We need the top cover of a steering servo, which also mounts it in a dusty model truck. Measure from the middle of the servo's underside: x toward the output, z up.

- Below: case 29 × 14.5, seam z 19.5, with a lip 0.5 high set in 0.51. Four 1.4 mm tapping screws come up at x ±12.8, y ±5.55 and end at z 24.2.
- Truck: mounting face z 19.5, 3 mm screws on 36 × 7.6. Its arm sweeps at z 31.5.
- Output at x 7.8: Ø5 shaft; knurled bush Ø8 × 2, underside z 28.4, 40 N sideways. Wheel Ø11 up to z 26.8.
- A lug on that wheel, radius 4.1 to 5.2, 24° wide, top z 28.5, must stop 100° either side of +x. It presses with 51 N.
- Gear pins to support: Ø1.2 at x 0.78, top z 29.2; Ø1.0 at x −5.615, top z 26.1. Their gears end at z 26.9 and 24.4.

Make 200,000 a year.

The cover joins bearing, stops and mounting, so side load from the arm passes straight from the bush to the ears. It is moulded in PA6-GF30 with a straight pull, parted under the ears.

- A Ø12.4 boss holds the bush in a Ø7.91 seat, into which its knurl bites. The boss and its ring end at z 31.3, 0.2 under the arm.
- The lug runs in a track inside the boss. Two stops, each 36° wide, begin 112° from +x; with half the lug's 24° that gives 100°. The 51 N act on 1.6 mm², 32 MPa.
- Pin seats are reamed to Ø1.21 and Ø1.01, slip fits that let the cover lift off. The shorter pin's seat hangs from the roof on a boss down to z 24.5.
- Ears are 2.1 thick, each with a rib above. Their holes open to the tips.
- Ø1.1 pilot holes give the screws two diameters of full thread.

The model, in FreeCAD:

```python
"""Gear cover."""

import math

import FreeCAD as App
import Part
from FreeCAD import Vector

CASE_L, CASE_W, CASE_R = 29.0, 14.5, 0.8
UPPER_SEAM = 19.5
TOP_Z = 28.0
DRAFT = 0.5
BOSS_DRAFT = 1.0
EDGE_R = 0.25
EAR_EDGE_R = 0.15
BLEND_R = 0.3
WALL, ROOF, RIB = 0.9, 1.0, 1.0
LIP_H = 0.5
LIP_LAND = 0.45
LIP_LEAD_IN = 0.15
LEAD_IN = 0.3
SHOULDER_Z, SHOULDER_END_X = 26.0, 1.5
PLATFORM_X, PLATFORM_W, PLATFORM_R = -11.7, 12.0, 0.6
PLATFORM_NOSE, PLATFORM_FLANK = 1.3, 0.65
LABEL_X, LABEL_L, LABEL_W, LABEL_DEPTH = -7.4, 6.8, 10.7, 0.2
OUTPUT_X = 7.8
BOSS_D, LOBE_D, BOSS_TOP = 12.4, 5.4, 31.1
RING_D, RING_H, SHAFT_HOLE_D = 7.8, 0.2, 5.2
EAR_SPAN, EAR_T, EAR_R = 40.4, 2.1, 1.1
MOUNT_L, MOUNT_W, MOUNT_D, MOUNT_SLOT = 36.0, 7.6, 3.5, 2.0
GUSSET_L, GUSSET_H = 4.3, 1.7
SCREW_X, SCREW_Y = 12.8, 5.55
SCREW_PILOT_D = 1.1
SCREW_POST_D = 3.1


class Stage:
    def __init__(self, module, pinion, wheel, z, face):
        self.module = module
        self.pinion = pinion
        self.wheel = wheel
        self.z = z  # underside of the wheel
        self.face = face  # width of the wheel

    @property
    def centres(self):
        return self.module * (self.pinion + self.wheel) / 2 + CENTRE_PLAY

    @property
    def top(self):
        return self.z + self.face


CENTRE_PLAY = 0.02
END_PLAY = 0.1
STAGE_3 = Stage(0.25, 10, 41, 22.9, 1.2)  # gear 2 to gear 3
STAGE_4 = Stage(0.35, 10, 30, 24.4, 2.4)  # gear 3 to output
MIDDLE_X = OUTPUT_X - STAGE_4.centres
FAR_X = MIDDLE_X - STAGE_3.centres
PINION_OVER = 0.15  # a pinion stands past its wheel
MIDDLE_PIN_D, MIDDLE_PIN_L, MIDDLE_PIN_Z = 1.2, 14.0, 15.2
FAR_PIN_D, FAR_PIN_L, FAR_PIN_Z = 1.0, 6.2, 19.9
PIN_SEAT_PLAY = 0.01
REAM_STOCK = 0.2
PIN_BOSS_D = 3.0
SEAT_OVER, REAM_RUN_OUT = 0.2, 0.8  # reamed past the pin's end, and cored further still
TIP_Z = 35.1
BUSH_D = 8.0
BUSH_H = 2.0
BUSH_PRESS = 0.09
BUSH_SEAT_D = BUSH_D - BUSH_PRESS
TRAVEL, OVERTRAVEL = 90.0, 10.0  # commanded each way, and on from there to the stops
LUG_ANGLE = 24.0
STOP_ANGLE = 36.0
BUSH_Z = BOSS_TOP + RING_H - WALL - BUSH_H
TRACK_TOP = BUSH_Z + LEAD_IN
CEILING_Z = TOP_Z - ROOF
ORIGIN, X_DIR, Z_DIR = Vector(0, 0, 0), Vector(1, 0, 0), Vector(0, 0, 1)


def lean(height, degrees=DRAFT):
    """How far a drafted wall moves in over that height."""
    return height * math.tan(math.radians(degrees))


def screw_places():
    return [(i * SCREW_X, j * SCREW_Y) for i in (-1, 1) for j in (-1, 1)]


def rounded_rectangle(length, width, radius, z, x=0.0):
    """A wire at height z, centred on x."""
    dx, dy = length / 2 - radius, width / 2 - radius
    arcs = [Part.makeCircle(radius, Vector(x + i * dx, j * dy, z), Z_DIR, angle, angle + 90)
            for i, j, angle in ((1, 1, 0), (-1, 1, 90), (-1, -1, 180), (1, -1, 270))]
    edges = []
    for arc, following in zip(arcs, arcs[1:] + arcs[:1]):
        edges += [Part.makeLine(arc.Vertexes[-1].Point, following.Vertexes[0].Point), following]
    return Part.Wire(edges)


def prism_xz(points, half_width):
    """A polygon of (x, z) points, extruded to both sides of the middle plane."""
    corners = [Vector(x, -half_width, z) for x, z in points]
    return Part.Face(Part.makePolygon(corners + corners[:1])).extrude(Vector(0, 2 * half_width, 0))


def case_outline(z, inset=0.0):
    return rounded_rectangle(CASE_L - 2 * inset, CASE_W - 2 * inset, max(CASE_R - inset, 0.3), z)


def case_block():
    """The drafted outside of the case."""
    return Part.makeLoft([case_outline(UPPER_SEAM), case_outline(TOP_Z, lean(TOP_Z - UPPER_SEAM))], True, True)


def room_block(inset):
    """The inside of the case, less the four screw posts."""
    height = CEILING_Z - UPPER_SEAM
    outlines = []
    for z, gap in ((UPPER_SEAM, inset), (CEILING_Z, inset + lean(height))):
        x, y = CASE_L / 2 - gap, CASE_W / 2 - gap
        outlines.append(Part.makePolygon([Vector(x, y, z), Vector(-x, y, z), Vector(-x, -y, z), Vector(x, -y, z), Vector(x, y, z)]))
    posts = [Part.makeCone(SCREW_POST_D / 2, SCREW_POST_D / 2 + lean(height), height, Vector(x, y, UPPER_SEAM))
             for x, y in screw_places()]
    return Part.makeLoft(outlines, True, True).cut(posts)


def sector(inner, outer, start, end, height):
    ring = Part.makeCylinder(outer, height, ORIGIN, Z_DIR, end - start).cut(Part.makeCylinder(inner, height))
    return ring.rotated(ORIGIN, Z_DIR, start)


def bore_lead_in(x, y, z, diameter, size):
    """The cone that chamfers a bore's mouth at z; the bore runs on up from there."""
    return Part.makeCone(diameter / 2 + size, diameter / 2, size, Vector(x, y, z))


def lip_recess(seam):
    """The recess above a seam that takes the lip of the piece below, with its lead-in."""
    return Part.makeLoft([case_outline(seam, LIP_LAND - LIP_LEAD_IN),
                          case_outline(seam + LIP_LEAD_IN, LIP_LAND),
                          case_outline(seam + LIP_H, LIP_LAND)], True, True)


def shouldered_box(block, drop):
    """The gear cover's box, whose top falls toward the label end."""
    box = block.cut(prism_xz([(-CASE_L / 2, SHOULDER_Z - drop), (SHOULDER_END_X, TOP_Z - drop), (-CASE_L / 2, TOP_Z - drop)], CASE_W))
    if not drop:
        rim = [e for e in box.Edges
               if min(v.Z for v in e.Vertexes) > SHOULDER_Z - EDGE_R
               and abs(e.CenterOfMass.x - SHOULDER_END_X) > END_PLAY]
        box = box.makeFillet(EDGE_R, rim)
    return box


def label_platform(inset, drop):
    """The bevelled platform between the shoulders; it runs on under the boss."""
    outlines = []
    for z, nose, flank in ((SHOULDER_Z, PLATFORM_NOSE - inset, PLATFORM_FLANK), (TOP_Z, 0, 0)):
        front = PLATFORM_X - nose + inset
        outlines.append(rounded_rectangle(OUTPUT_X - front, PLATFORM_W + 2 * flank - 2 * inset, PLATFORM_R, z - drop, (front + OUTPUT_X) / 2))
    platform = Part.makeLoft(outlines, True, True)
    if not drop:
        platform = platform.makeFillet(EDGE_R, [e for e in platform.Edges if e.CenterOfMass.z > TOP_Z - 1e-3])
    return platform


def ears():
    """One plate for both ears, each with two mounting holes that open toward its tip."""
    inset = lean(EAR_T)
    plate = Part.makeLoft([rounded_rectangle(EAR_SPAN, CASE_W, EAR_R, UPPER_SEAM),
                           rounded_rectangle(EAR_SPAN - 2 * inset, CASE_W - 2 * inset, EAR_R - inset, UPPER_SEAM + EAR_T)], True, True)
    mounts = []
    for angle in (0, 180):
        for y in (-MOUNT_W / 2, MOUNT_W / 2):
            hole = Part.makeCylinder(MOUNT_D / 2, EAR_T, Vector(MOUNT_L / 2, y, UPPER_SEAM))
            slot = Part.makeBox(EAR_SPAN - MOUNT_L, MOUNT_SLOT, EAR_T, Vector(MOUNT_L / 2, y - MOUNT_SLOT / 2, UPPER_SEAM))
            mounts.append(hole.fuse(slot).removeSplitter().rotated(ORIGIN, Z_DIR, angle))
    plate = plate.cut(mounts).removeSplitter()
    plate = plate.makeFillet(EDGE_R, [e for e in plate.Edges
                                      if abs(abs(abs(e.CenterOfMass.y) - MOUNT_W / 2) - MOUNT_SLOT / 2) < 1e-3
                                      and e.BoundBox.ZLength > EAR_T / 2])
    return plate.makeFillet(EAR_EDGE_R, [e for e in plate.Edges if e.CenterOfMass.z > UPPER_SEAM + EAR_T - 1e-3])


def gussets():
    """A rib over each ear."""
    ear_top, root = UPPER_SEAM + EAR_T, CASE_L / 2 - WALL / 4
    rib = prism_xz([(root, ear_top - ROOF), (CASE_L / 2 + GUSSET_L, ear_top - ROOF), (CASE_L / 2 + GUSSET_L, ear_top), (root, ear_top + GUSSET_H)], RIB / 2)
    rib = rib.makeFillet(EAR_EDGE_R, sorted(rib.Edges, key=lambda e: e.Length)[-2:])
    return [rib, rib.mirror(ORIGIN, X_DIR)]


def ear_blend():
    """The round between an ear and the end wall."""
    wall_x, ear_top = CASE_L / 2 - lean(EAR_T + BLEND_R), UPPER_SEAM + EAR_T
    half = CASE_W / 2 - CASE_R
    bar = Part.makeBox(2 * BLEND_R, 2 * half, 2 * BLEND_R, Vector(wall_x - BLEND_R, -half, ear_top - BLEND_R))
    return bar.cut(Part.makeCylinder(BLEND_R, 2 * half, Vector(wall_x + BLEND_R, -half, ear_top + BLEND_R), Vector(0, 1, 0)))


def boss():
    """The boss over the output and the lobe over the middle pin, blended into each other and into the deck, and the ring round the shaft."""
    height = BOSS_TOP - TOP_Z
    cones = []
    for x, diameter, seam in ((OUTPUT_X, BOSS_D, 180), (MIDDLE_X, LOBE_D, 0)):
        cone = Part.makeCone(diameter / 2, diameter / 2 - lean(height, BOSS_DRAFT), height, Vector(x, 0, TOP_Z))
        cones.append(cone.rotated(Vector(x, 0, 0), Z_DIR, seam))
    top = cones[0].fuse(cones[1]).removeSplitter()
    top = top.makeFillet(BLEND_R, [e for e in top.Edges if e.BoundBox.ZLength > ROOF and abs(e.CenterOfMass.y) > WALL])
    top = top.makeFillet(EDGE_R, [e for e in top.Edges if e.CenterOfMass.z > BOSS_TOP - 1e-3])
    # the deck is there only for the round at the boss's foot
    deck = Part.makeBox(CASE_L, CASE_L, ROOF, Vector(OUTPUT_X - CASE_L / 2, -CASE_L / 2, TOP_Z - ROOF))
    top = top.fuse(deck).removeSplitter()
    top = top.makeFillet(EAR_EDGE_R, [e for e in top.Edges
                                      if abs(e.CenterOfMass.z - TOP_Z) < 1e-3 and not isinstance(e.Curve, Part.Line)])
    top = top.cut(deck)
    ring = Part.makeCylinder(RING_D / 2, RING_H, Vector(OUTPUT_X, 0, BOSS_TOP))
    ring = ring.makeFillet(RING_H / 2, [e for e in ring.Edges if e.CenterOfMass.z > BOSS_TOP + RING_H - 1e-3])
    return top.fuse(ring).removeSplitter()


def pin_seats():
    """In the gear cover: x, reamed diameter, and the heights of the mouth and of the reamed length's end."""
    return [(FAR_X, FAR_PIN_D + PIN_SEAT_PLAY, STAGE_3.top + 2 * PINION_OVER + END_PLAY, FAR_PIN_Z + FAR_PIN_L + SEAT_OVER),
            (MIDDLE_X, MIDDLE_PIN_D + PIN_SEAT_PLAY, CEILING_Z, MIDDLE_PIN_Z + MIDDLE_PIN_L + SEAT_OVER)]


def cored(reamed):
    """The stock drill size at which a hole is cored for its reamer."""
    return round(reamed - REAM_STOCK, 1)


cover = shouldered_box(case_block(), 0).multiFuse([label_platform(0, 0), ears()]).removeSplitter()
cover = cover.multiFuse(gussets()).removeSplitter()
cover = cover.multiFuse([ear_blend(), ear_blend().mirror(ORIGIN, X_DIR)]).removeSplitter()
cover = cover.fuse(boss()).removeSplitter()
label = Part.Face(rounded_rectangle(LABEL_L, LABEL_W, LEAD_IN, TOP_Z, LABEL_X))
cover = cover.cut(label.extrude(Vector(0, 0, -LABEL_DEPTH)))

# gear room and the recess for the lip
cover = cover.cut([shouldered_box(room_block(WALL), ROOF), label_platform(WALL, ROOF)]).removeSplitter()
cover = cover.cut(lip_recess(UPPER_SEAM)).removeSplitter()

# the lug's track and the bush's seat inside the boss
cover = cover.cut(Part.makeCylinder(BOSS_D / 2 - WALL, TRACK_TOP - CEILING_Z, Vector(OUTPUT_X, 0, CEILING_Z)))
cover = cover.cut(Part.makeCylinder(BUSH_SEAT_D / 2, BUSH_H, Vector(OUTPUT_X, 0, BUSH_Z)))
cover = cover.cut(Part.makeCylinder(SHAFT_HOLE_D / 2, TIP_Z - BUSH_Z, Vector(OUTPUT_X, 0, BUSH_Z)))
cover = cover.cut(bore_lead_in(OUTPUT_X, 0, TRACK_TOP, BUSH_SEAT_D, LEAD_IN)).removeSplitter()

# the two stops, past the ends of the commanded travel
stop = TRAVEL + OVERTRAVEL + LUG_ANGLE / 2
stops = [sector((BUSH_D + END_PLAY) / 2, (BOSS_D - WALL) / 2, start, start + STOP_ANGLE, TRACK_TOP + LEAD_IN - CEILING_Z)
         .translated(Vector(OUTPUT_X, 0, CEILING_Z))
         for start in (stop, -stop - STOP_ANGLE)]
cover = cover.multiFuse(stops).removeSplitter()

# seats of the two gear pins, slip fits so that the cover lifts off
boss_end = pin_seats()[0][2]
boss_h = CEILING_Z - boss_end
cover = cover.fuse(Part.makeCone(PIN_BOSS_D / 2 - lean(boss_h, BOSS_DRAFT), PIN_BOSS_D / 2, boss_h, Vector(FAR_X, 0, boss_end))).removeSplitter()
for x, seat, mouth, end in pin_seats():
    cover = cover.cut(Part.makeCylinder(seat / 2, end - mouth, Vector(x, 0, mouth)))
    cover = cover.cut(Part.makeCylinder(cored(seat) / 2, end + REAM_RUN_OUT - mouth, Vector(x, 0, mouth)))
    cover = cover.cut(bore_lead_in(x, 0, mouth, seat, LEAD_IN))

# pilot holes of the case screws, cored up to the roof
for x, y in screw_places():
    depth = (TOP_Z if x > 0 else SHOULDER_Z) - WALL - UPPER_SEAM
    cover = cover.cut(Part.makeCylinder(SCREW_PILOT_D / 2, depth, Vector(x, y, UPPER_SEAM)))
    cover = cover.cut(bore_lead_in(x, y, UPPER_SEAM + LIP_H, SCREW_PILOT_D, LEAD_IN))

result = cover.removeSplitter()
Part.show(result)
```
